We need the shaft gear that takes torque from a gearbox's first carrier to its three output planets. Zero is the inner ring's rear face on its support bearing; stations run toward the motor.

- Support: ball bearing 10 x 19 x 5, from -5 to 0; its inner ring is 12.9 across at the face.
- Planets: 24 teeth, module 0.9, 20 degrees, axes 21.6 from the centre, from 0.65 to 16.65. Backlash 0.04 per mesh, shared equally.
- First carrier: a steel disc from 19.2 to 26.2, which this part must centre and drive without play.
- Input sun: flat end at 27.0, turning five times as fast. The carrier may float against it, but must not rub at a large radius.

Peak torque is 48 N m, reversing; speed is up to 600 rpm, in grease. Make it for 4,000 gearboxes a year.

A centre distance of 21.6 with 24-tooth planets asks for 24 teeth here too. The part is 16MnCr5, turned, hobbed and case-hardened for the tooth contact.

One hobbing does two jobs. The teeth run along the whole body, and over the last 7 mm their tips are turned down from 23.4 to form a spline for the carrier. The step gives the carrier a shoulder. The tips are ground to 22.06, so they press into a 22.00 broached profile. That centres the disc, and the grip of the press keeps the play at the flanks from showing. A groove in the tips at the foot of the shoulder, 0.5 wide and 21.5 across, lets the disc come right up to it. A plain 0.2 fillet on the 22.06 tips would meet the sharp front edge of the broached profile and could hold the disc up to 0.2 mm off; in the groove the fillet ends at 21.9 across, inside that edge. The grinding wheel runs out there too, and 6 mm of the tips still grip.

The 10.005 pilot is a light press in the bearing's inner ring. A collar, 12.5 across and 0.5 long, bears on that ring only and holds the teeth clear of the outer one. Both are smaller than the 19.35 tooth root, so the hob runs out freely.

A button on the rear end, 6 across and 0.3 high, leaves 0.5 mm to the input sun and keeps any rubbing near the axis.

CAD program (build123d, mm):

```python
"""Second sun."""

import math
from collections import namedtuple
from types import SimpleNamespace
from build123d import *

LEAD = 0.5
ROOT = 0.4
JOURNAL = 0.005  # a journal over the bore of a deep groove bearing (k5), whose C3 clearance outlasts this fit and a warm shaft
SPLINE_PRESS = 0.06
Bearing = namedtuple("Bearing", "code bore outer width land edge grams")
B7205 = Bearing("7205 B-2RS", 25, 52, 15, 33.6, 1, 130)  # 40 degrees of contact; two stand back to back and bear as if 50 apart
B6800 = Bearing("6800-2RS C3", 10, 19, 5, 12.9, 0.3, 5.5)
BORE_CLIP = SimpleNamespace(t=2, groove=55, slot=2.15, edge=4.5, lug=6.7, back=4.7, hole=2.5, gap=7.6)  # DIN 472 52 x 2
MODULE, PRESSURE_ANGLE, THINNED = 0.9, 20, 0.02  # each tooth is thinned by half the backlash of a mesh
RING_TEETH = 72
OUTPUT_STAGE = SimpleNamespace(sun=24, planet=24, face=16, plate=11)
INPUT_STAGE = SimpleNamespace(sun=18, planet=27, face=10, plate=7)
for stage in (OUTPUT_STAGE, INPUT_STAGE):
    stage.ratio = 1 + RING_TEETH / stage.sun
    stage.radius = MODULE * (stage.sun + stage.planet) / 2
PIN_HEAD_T = 1.2
PLANET_PLAY = 0.3
WASHER_T = 0.5
FRONT_BEARING_Z = -2
MIDDLE_CLIP_Z = FRONT_BEARING_Z + B7205.width
REAR_BEARING_Z = MIDDLE_CLIP_Z + BORE_CLIP.t
SHAFT_SHOULDER_Z = REAR_BEARING_Z + B7205.width
CARRIER_GAP = 0.7
OUTPUT_STAGE.z = SHAFT_SHOULDER_Z + 1 + OUTPUT_STAGE.plate  # the face that the pins stand on
for stage in (OUTPUT_STAGE, INPUT_STAGE):
    stage.pin = stage.face + 2 * WASHER_T + PLANET_PLAY
FIRST_CARRIER_Z = OUTPUT_STAGE.z + OUTPUT_STAGE.pin + PIN_HEAD_T + CARRIER_GAP
INPUT_STAGE.z = FIRST_CARRIER_Z + INPUT_STAGE.plate
SPLINE_D = 22
SPLINE_RELIEF_D, SPLINE_RELIEF_W = 21.5, 0.5  # a groove at the carrier's shoulder, which keeps the fillet inside the broached profile's sharp edge
SUN_COLLAR_D = 12.5
BUTTON_D = 6
BUTTON_H = 0.3
Round, Bevel = namedtuple("Round", "size"), namedtuple("Bevel", "size")


def polar(r, angle):
    return r * math.cos(math.radians(angle)), r * math.sin(math.radians(angle))


def trace(points, closed=True):
    """The path through corners (a, b) or (a, b, Round or Bevel), as (point, radius): an arc leads to the point if the radius isn't 0, to the left if it is positive."""
    path = []
    for k, corner in enumerate(points):
        here = Vector(*corner[:2])
        if len(corner) == 2 or not closed and k in (0, len(points) - 1):
            path.append(((here.X, here.Y), 0))
            continue
        back, ahead = ((Vector(*p[:2]) - here).normalized() for p in (points[k - 1], points[(k + 1) % len(points)]))
        size, arc = corner[2].size, isinstance(corner[2], Round)
        reach = size / math.tan(math.radians(back.get_angle(ahead)) / 2) if arc else size
        start, end = here + back * reach, here + ahead * reach
        path += [((start.X, start.Y), 0), ((end.X, end.Y), math.copysign(size, ahead.cross(back).Z) if arc else 0)]
    return path


def arc_centre(a, b, radius):
    """The centre of the short arc from a to b, which turns left if the radius is positive."""
    chord = math.dist(a, b)
    off = math.copysign(math.sqrt(max(radius**2 - chord**2 / 4, 0)), radius) / chord
    return (a[0] + b[0]) / 2 - off * (b[1] - a[1]), (a[1] + b[1]) / 2 + off * (b[0] - a[0])


def arc(a, b, radius):
    centre = Vector(arc_centre(a, b, radius))
    return Edge.make_three_point_arc(a, centre + ((Vector(a) + Vector(b)) / 2 - centre).normalized() * abs(radius), b)


def outline(points, plane=Plane.XY):
    """The sketch inside those corners."""
    path = trace(points)
    edges = [arc(a, b, r) if r else Edge.make_line(a, b) for (a, _), (b, r) in zip(path[-1:] + path, path) if math.dist(a, b) > 1e-6]
    face = Face(Wire(edges))
    return plane.location * (face if face.normal_at().Z > 0 else -face)


def half_section(profile):
    """The sketch of a turned piece, from corners (diameter, z)."""
    return outline([(p[0] / 2, *p[1:]) for p in profile], Plane.XZ)


def tip_diameter(teeth):
    return MODULE * (teeth + 2)


def root_diameter(teeth):
    return MODULE * (teeth - 2.5)


def flank(teeth, low, high, thinned):
    """Points (radius, half the tooth's angle) up an involute flank between two diameters."""
    pitch, angle = MODULE * teeth / 2, math.radians(PRESSURE_ANGLE)
    base = pitch * math.cos(angle)
    start = max(low / 2, base)
    involute = lambda a: math.tan(a) - a
    half = (math.pi * MODULE / 2 - thinned) / (2 * pitch) + involute(angle)
    radii = [start + (high / 2 - start) * share for share in (0, 0.12, 0.3, 0.62, 1)]
    points = [(r, math.degrees(half - involute(math.acos(base / r)))) for r in radii]
    return [(low / 2, points[0][1])] * (low / 2 < base) + points


def toothed(teeth, low, high, thinned, z=0, start=0):
    """The sketch of a wheel's teeth between two diameters, the first at the start angle."""
    side, edges = flank(teeth, low, high, thinned), []
    for k in range(teeth):
        middle = start + 360 * k / teeth
        rising, falling = ([polar(r, middle + way * a) for r, a in side] for way in (-1, 1))
        for points in (rising, falling):
            edges += [Edge.make_three_point_arc(*points[-5:-2]), Edge.make_three_point_arc(*points[-3:])] + [Edge.make_line(*points[:2])] * (len(points) > 5)
        edges += [arc(rising[-1], falling[-1], high / 2), arc(falling[0], polar(low / 2, middle + 360 / teeth - side[0][1]), low / 2)]
    return Pos(0, 0, z) * Face(Wire(edges))


def wheel(teeth, z):
    """The teeth that the hob leaves; they reach past the blank, which gives the tips."""
    return toothed(teeth, root_diameter(teeth), tip_diameter(teeth) + 0.2, THINNED, z)


SUN_LENGTH = INPUT_STAGE.z - OUTPUT_STAGE.z  # the second sun's origin is the shoulder on its pilot bearing
SPLINE_Z = SUN_LENGTH - INPUT_STAGE.plate
SECOND_SUN = [(0, -B6800.width), (B6800.bore + JOURNAL, -B6800.width, Bevel(LEAD)), (B6800.bore + JOURNAL, 0, Round(ROOT / 2)), (SUN_COLLAR_D, 0), (SUN_COLLAR_D, WASHER_T, Round(ROOT / 2)),
              (tip_diameter(OUTPUT_STAGE.sun), WASHER_T, Bevel(LEAD)), (tip_diameter(OUTPUT_STAGE.sun), SPLINE_Z), (SPLINE_RELIEF_D, SPLINE_Z, Round(ROOT / 2)), (SPLINE_RELIEF_D, SPLINE_Z + SPLINE_RELIEF_W, Round(ROOT / 2)),
              (SPLINE_D + SPLINE_PRESS, SPLINE_Z + SPLINE_RELIEF_W), (SPLINE_D + SPLINE_PRESS, SUN_LENGTH, Bevel(LEAD)),
              (BUTTON_D + 2 * BUTTON_H, SUN_LENGTH), (BUTTON_D, SUN_LENGTH + BUTTON_H), (0, SUN_LENGTH + BUTTON_H)]

with BuildPart() as sun:
    revolve(half_section(SECOND_SUN), Axis.Z)
    extrude(wheel(OUTPUT_STAGE.sun, -SUN_LENGTH), 3 * SUN_LENGTH, (0, 0, 1), mode=Mode.INTERSECT)

result = sun.part
```
